- Job: hold the two side walls of a tracked slope mower parallel and at their distance. One member sits near the front, one near the rear.
- Neighbours: two vertical walls of 4 mm weldable steel, inner faces 1172 mm apart.
- Position: axis square to the walls, 300 mm above the ground in front and 205 mm at the rear. The same piece should serve both places.
- Load: on a 45° bank the lower track may take the whole side force of 2.2 kN at ground level. Shared by two members, that bends the front one with 1.1 kN × 0.3 m = 330 N m at its end.
- Surroundings: wet grass, mud, stones.
- Quantity: 600 a year.

The end moment of 330 N m decides the section. A closed square tube resists bending both ways and twist, and its flat faces weld squarely to the walls.

I take 40 × 40 × 2 mm in S235. Its section modulus is 3540 mm³, so the stress is 330 / 3.54 = 93 MPa against a yield of 235. A 30 × 30 × 2 tube has 1860 mm³ and would reach 177 MPa, too close for a welded end that sees repeated load.

The piece is sawn square at 1172 mm, the full distance between the walls, so the tube itself sets their spacing during welding. It has no holes or end plates: nothing else mounts on it, and a plain length fits front or rear either way round. It is coated with the weldment against mud and wet grass.

The part in FreeCAD (millimetres):

```python
"""Cross tube, drawn along x with its middle at the origin, not at its height above the ground."""

import FreeCAD as App
import Part
from FreeCAD import Vector

TUBE_WALL = 2
TUBE_R = 3
PLATE_Y = 590
PLATE_T = 4
INSIDE_Y = PLATE_Y - PLATE_T
CROSS_TUBE = 40


def rounded_bar(length, w, h, r):
    bar = Part.makeBox(length, w, h, Vector(-length / 2, -w / 2, -h / 2))
    long_edges = [e for e in bar.Edges if e.BoundBox.XLength > length / 2]
    return bar.makeFillet(r, long_edges)


def straight_tube(size, length):
    outside = rounded_bar(length, size, size, TUBE_R)
    bore = size - 2 * TUBE_WALL
    inside = rounded_bar(length, bore, bore, TUBE_R - TUBE_WALL)
    return outside.cut(inside)


def make_cross_tube():
    return straight_tube(CROSS_TUBE, 2 * INSIDE_Y)


result = make_cross_tube()
Part.show(result)
```
